A control unit of about 35 kg hangs on the front of a lift table's frame, with its centre of mass 230 mm ahead of the frame's front cross tube. This piece joins the unit's upright steel back, which lies flat against the tube's front face and reaches 50 mm below the tube's top, to two M10 screws that enter the top 22 mm behind that face and 100 mm either side of the middle. Ribs stiffen the back 120 mm either side of the middle, rails on the tube leave 550 mm between them, the table is rolled over door sills, and the yearly number is 400.

The unit wants to tip forward: 35 x 9.81 N x 230 mm = 79 N m. Its back bears on the tube 50 mm down, so the top must be held back with about 1.6 kN, or 4.7 kN if I allow three times that for sills.

A flat strip lying on the tube does this in plain tension, with no bend to open up. It is 45 mm deep and 260 mm long, so its welded front edge reaches past both ribs and pulls on the stiff parts of the back, not on loose sheet.

Strength hardly matters: across the two 11 mm holes, 238 x 6 mm at 4.7 kN gives 3 MPa. So it is mild steel, laser cut; the 6 mm thickness keeps it flat through the welding. The holes are 22 mm from the front edge, which leaves 12 mm between a 20 mm washer and the back for the weld. It is coated after welding.

CAD program (OpenSCAD, mm):

```openscad
// Tray hanger, about its own middle: +x points forward, to the edge that is welded to the unit's back, and +z up.

$fn = 96;

FRONT_X = 648;
CROSS_BOX = [140, 80, 5, 10];
FRAME_FRONT = FRONT_X + CROSS_BOX[0] / 2;
HANGER_HOLE = [48, 100];  // from the middle of a cross tube
BRACKET_T = 6;
HANGER_W = 45;
HANGER_L = 260;
CLEAR_10 = 11;  // holes for M10 screws
eps = 0.1;

x = FRONT_X + HANGER_HOLE[0] - FRAME_FRONT + HANGER_W / 2;

difference() {
    cube([HANGER_W, HANGER_L, BRACKET_T], center = true);
    for (y = [-HANGER_HOLE[1], HANGER_HOLE[1]])
        translate([x, y, 0])
            cylinder(d = CLEAR_10, h = BRACKET_T + 2 * eps, center = true);
}
```
